- The owner of a robot arm plugs the gripper's air and signals in here, beside the elbow.
- It mounts on three flat pads with M6 threads on the elbow's side. Datum: the lowest pad. The second is 26 mm above it, the third 17 mm forward and 18 mm up.
- It must hold one panel socket with an M16 thread and one air union with an M14 thread, both facing outward.
- It also needs seats for two sockets that the owner may add: a 16 mm hole with four M4 screws on a 22 mm square.
- Hoses and contacts behind the panel need cover against knocks from the rear.
- Motors overhang the area behind the pads, from 48 mm above the datum. Two of their plugs hang lower, to 22 mm above it, but stay 10 mm inward of the pads' faces. Over the front pad the gear case begins at 41 mm.
- With the elbow stretched, the arm's fork passes below the datum, 7 mm outward of the pads' faces.
- A plug may be pulled with 100 N.
- Oil mist; 300 a year.

Four outlets need a panel larger than the pads, so it extends to the rear, where there is room under the motors. The panel is 243 mm long and 110 mm wide. Its upper edge lies 36 mm above the datum, 12 mm below the motors and 5 mm below the gear case.

The signal socket comes first, 50 mm behind the datum, and the air union 50 mm further. The two spare seats stand one above the other, 143 mm behind the datum and 36 mm apart, so their screw squares stay clear of each other.

The rear end is bent inward by 42 mm and covers the backs of the sockets. At the bend the sheet narrows to 80 mm.

One laser-cut blank with one bend makes it all. It is 4 mm S355, which leaves 3 mm to the arm's fork. A 100 N pull at the spare seats bends the panel at the pads with 14.3 N m. The two rear pads, 16 mm across, hold a strip only 42 mm wide. With two screw holes taken off, that is 186 MPa, about half of the 355 MPa at which the steel yields.

The part in FreeCAD (millimetres):

```python
"""User bracket. The origin is at the bend, on the panel's outer face and at mid-width; X points rearward, Y up and Z inward.
The hole of the datum pad is at x = -217, y = 19. BRACKET_BOLTS and USER_SOCKETS count from the elbow's axis."""

import math
import FreeCAD as App
import Part
from FreeCAD import Vector

X = Vector(1, 0, 0)
Y = Vector(0, 1, 0)
Z = Vector(0, 0, 1)
SIDES = (-1, 1)
CLEARANCE = {3: 3.4, 4: 4.5, 5: 5.5, 6: 6.6, 8: 9, 10: 11, 12: 13.5, 16: 17.5, 20: 22}


def corners(width, height, x=0, y=0):
    return [(x + i * width / 2, y + j * height / 2) for i, j in ((1, 1), (-1, 1), (-1, -1), (1, -1))]


def rounded(points):
    """Each corner (x, y, radius) of a closed outline as one point, or as the start, middle and end of its arc."""
    out = []
    for k, (x, y, *radius) in enumerate(points):
        here = Vector(x, y, 0)
        if not radius or not radius[0]:
            out.append([here])
            continue
        back, ahead = ((Vector(*points[(k + s) % len(points)][:2]) - here).normalize() for s in SIDES)
        half = math.acos(back.dot(ahead)) / 2
        leg, rise = radius[0] / math.tan(half), radius[0] / math.sin(half) - radius[0]
        out.append([here + back * leg, here + (back + ahead).normalize() * rise, here + ahead * leg])
    return out


def sketch(points, plane=App.Placement()):
    """A face from corners (x, y) or (x, y, radius)."""
    bends, edges = [[plane.multVec(p) for p in bend] for bend in rounded(points)], []
    for bend, onward in zip(bends, bends[1:] + bends[:1]):
        if len(bend) == 3:
            edges.append(Part.Arc(*bend).toShape())
        if (onward[0] - bend[-1]).Length > 1e-6:
            edges.append(Part.LineSegment(bend[-1], onward[0]).toShape())
    return Part.Face(Part.Wire(edges))


SOCKETS = {"power": (42, 66, 63), "signal": (-20, 62, 25), "tool": (-58, 76, 16), "air": (-62, 44, 14)}  # the last number is the thread; the first two are places on another panel and are not used here
BRACKET_BOLTS = [(-88, 22), (-88, 48), (-71, 40)]


def angle(thickness, width, foot, upright, foot_holes):
    """A bracket with one bend along Y: its foot lies on z = 0 toward -X, its upright rises at x = 0. Outlines run from the bend and back to it."""
    t, half = thickness, width / 2
    side_plane = App.Placement(Vector(0, half, 0), App.Rotation(X, 90))  # side outlines are (x, z)
    upright_plane = App.Placement(Vector(0, 0, 0), App.Rotation(Z, Y, -X))  # upright outlines are (z, y)

    bend = sketch([(-2 * t, 0), (0, 0, 2 * t), (0, 2 * t), (-t, 2 * t), (-t, t, t), (-2 * t, t)], side_plane).extrude(Y * -width)
    foot_plate = sketch([(-2 * t, half), *foot, (-2 * t, -half)]).extrude(Z * t)
    upright_plate = sketch([(2 * t, half), *upright, (2 * t, -half)], upright_plane).extrude(X * -t)
    bracket = bend.fuse([foot_plate, upright_plate]).removeSplitter()
    return bracket.cut([Part.makeCylinder(d / 2, t, Vector(x, y, 0)) for x, y, d in foot_holes])


BRACKET_BACK, BRACKET_Z, USER_SOCKETS = -305, 3, {"air": -188, "tool": -138}
SPARE_PORTS, SPARE_PORT_D, SPARE_PORT_PITCH = [(-74, 18 * s) for s in SIDES], 16, 22  # capped seats for two flange sockets of the user's

result = angle(4, 80, [(-13, 40), (-22, 55, 14), (-243, 55, 5), (-243, -55, 5), (-22, -55, 14), (-13, -40)], [(42, 40, 10), (42, -40, 10)],
               [(BRACKET_BACK - x, z - BRACKET_Z, 6.6) for x, z in BRACKET_BOLTS] + [(BRACKET_BACK - x, -BRACKET_Z, SOCKETS[kind][2] + 0.4) for kind, x in USER_SOCKETS.items()]
               + [(*at, SPARE_PORT_D) for at in SPARE_PORTS] + [(*at, CLEARANCE[4]) for port in SPARE_PORTS for at in corners(SPARE_PORT_PITCH, SPARE_PORT_PITCH, *port)])
Part.show(result)
```
